A winch clutch is released by sliding a crosswise plate along the drum's shaft. The plate shifts two locking dogs. This part is the plate's hub.

Distances run along the shaft from the end of the drum's own hub, with the clutch engaged:
- A set collar at 49 mm stops the hub; from there it must be able to move 11 mm towards the drum.
- The plate, 12.7 mm thick, is welded on with its near face at 16 mm. Its hole is cut to suit.
- A spring pin, 8 × 50 mm, crosses at 40 mm. It joins the hub to a rod inside the slotted shaft.

The shaft is 34.925 mm. The dogs have guides of their own and take all the torque. Drawing them under load takes up to 4 kN along the shaft. At assembly the hub enters sideways, through a passage 40 mm long and 60 mm wide. Dusty, damp; 100 a year.

This hub only pushes and pulls, so it needs no key and no close fit. A bore of 35.5 mm leaves over half a millimetre on the shaft: the dogs line the plate up, and the hub must not fight them or stick on rust.

Its length follows from the stops: 49 less 11 mm of travel is 38 mm, which also passes the 40 mm passage. The outside is 50.8 mm, so the 50 mm pin ends inside it and nothing sticks out.

The 8 mm cross hole is 29 mm from the drum end, clear of the plate's weld. At 4 kN the pin presses on two 7.65 mm walls with 4000 ÷ (2 × 8 × 7.65) = 33 MPa. S355 bar is turned, edges chamfered 0.5 mm, cross-drilled, welded to its plate and zinc-plated.

The part in CadQuery (millimetres):

```python
"""Carrier hub. Its drum end is on z = 0, which lies 11 mm from the end of the drum's own hub with the clutch engaged."""

import cadquery as cq

CARRIER_HUB_D = 50.8
CARRIER_BORE = 35.5
CARRIER_HUB_L = 38
CLUTCH_PIN_AT = 29
CLUTCH_PIN_D = 8


def half_section(points):
    """The (radius, z) section of a turned piece."""
    return cq.Workplane("XZ").polyline(points).close()


def sleeve_section(outside, bore, length, edge=0.5):
    """A plain sleeve from z = 0, with all four edges chamfered."""
    a, b = bore / 2, outside / 2
    return half_section([(a + edge, 0), (b - edge, 0), (b, edge), (b, length - edge), (b - edge, length), (a + edge, length), (a, length - edge), (a, edge)])


hub = sleeve_section(CARRIER_HUB_D, CARRIER_BORE, CARRIER_HUB_L).revolve(360, (0, 0, 0), (0, 1, 0))
clutch_pin = (
    cq.Workplane("XZ", origin=(0, 0, CLUTCH_PIN_AT))
    .circle(CLUTCH_PIN_D / 2)
    .extrude((CARRIER_HUB_D + 2) / 2, both=True)
)

result = hub.cut(clutch_pin)
```
